Design the upright shaft that turns a tube-changing arm through 26°, 200 a year. Heights are from the underside of its bearing block, upward positive.

Two 688 bearings (8 x 16 x 5) fill 0 to 10 mm, and an 8 mm lip seal lies at 11.5 to 15.5. From 16 to 35 mm sits the removable arm, which must always go on at the same angle.

The motor's flange is at -20, with a 2 mm high pilot 22 mm across. Its 5 mm shaft has a flat and ends at +2. It gives 0.125 N m. Motor spacers leave a free radius of 15 mm.

A fixed sensor at height -13 must see the home position; its beam is 33 mm from the axis, in a fork 5 mm wide. At home the arm's keyed side is to the front and the beam is to the right of the axis, 90° round. Pushing a tube into the arm loads the shaft sideways with 10 N at height 37. Splashes of ethanol from above.

The shaft can sit directly on the motor's, so there is no coupling to add play. I turn it from 6061-T6 in one piece: a 16 mm hub below and an 8 mm spindle above, 52 mm long.

A 5 mm bore takes the motor shaft and runs 1.5 mm past its end. An M3 set screw in the hub bears on the motor's flat. The bore reaches up inside the bearings and leaves a 1.5 mm wall there. The 10 N push bends the shaft most at the upper bearing, where it is solid, with about 0.3 N m. Even if the bored section took all of that, it would see only 7 MPa, and the motor's torque adds under 2 MPa of shear.

A 10 mm step at height 0 stops the lower bearing's inner ring without touching the outer. From 18 mm up a flat, 1 mm deep, sets the arm's angle.

For the sensor, a cross hole in the hub takes a 3 mm pin that reaches the beam. A disc of that radius would hit the motor spacers. Seal wear on plain aluminium is to be tested; the strokes are short.

The model, in FreeCAD:

```python
"""Switch shaft, upright on the z axis; x to the right, y to the back. The bearing block's underside, the brief's height 0, is at z = 273."""

import FreeCAD as App
import Part
from FreeCAD import Vector

RIGHT = Vector(1, 0, 0)
FRONT = Vector(0, -1, 0)
UP = Vector(0, 0, 1)
DOWN = Vector(0, 0, -1)
TIGHT = 0.02
JOURNAL = 5
NEMA14 = (35, 34, 26, 22, 4)
PEG_D = 3
SWITCH_Z0 = 273
SPACER_L, HUB_D, HUB_Z0, HUB_Z1, SPINDLE_D, SPINDLE_Z1, SPINDLE_FLAT_Z, HUB_SCREW_Z, VANE_Z = 20, 16, 256, 272, 8, 308, 291, 267, 260
SWITCH_MOTOR_Z = SWITCH_Z0 - SPACER_L
VANE_IN = 4.5


def drill(point, out, d, depth):
    """A cutter that sinks to depth below the point and stands 1 mm proud of it."""
    return Part.makeCylinder(d / 2, depth + 1, Vector(*point) + out, out * -1)


def turned(profile):
    """A body of revolution about z, from its half section (r, z)."""
    points = [Vector(r, 0, z) for r, z in profile]
    face = Part.Face(Part.makePolygon(points + points[:1]))
    return face.revolve(Vector(0, 0, 0), UP, 360)


hub, r = HUB_D / 2, SPINDLE_D / 2
shaft = turned([(0, HUB_Z0), (hub - 0.5, HUB_Z0), (hub, HUB_Z0 + 0.5), (hub, HUB_Z1), (r + 1, HUB_Z1), (r + 1, SWITCH_Z0), (r, SWITCH_Z0), (r, SPINDLE_Z1 - 0.5), (r - 0.5, SPINDLE_Z1), (0, SPINDLE_Z1)])
shaft = shaft.cut(drill((0, 0, HUB_Z0), DOWN, JOURNAL, SWITCH_MOTOR_Z + NEMA14[3] + 1.5 - HUB_Z0))
shaft = shaft.cut(drill((0, -hub, HUB_SCREW_Z), FRONT, 3, hub))
shaft = shaft.cut(drill((hub, 0, VANE_Z), RIGHT, PEG_D - TIGHT, VANE_IN))
flat = Part.makeBox(2 * r, 1 - r + SPINDLE_D, SPINDLE_Z1 - SPINDLE_FLAT_Z, Vector(-r, -SPINDLE_D, SPINDLE_FLAT_Z))
shaft = shaft.cut(flat)  # keys the arm

result = shaft.removeSplitter()
Part.show(result)
```
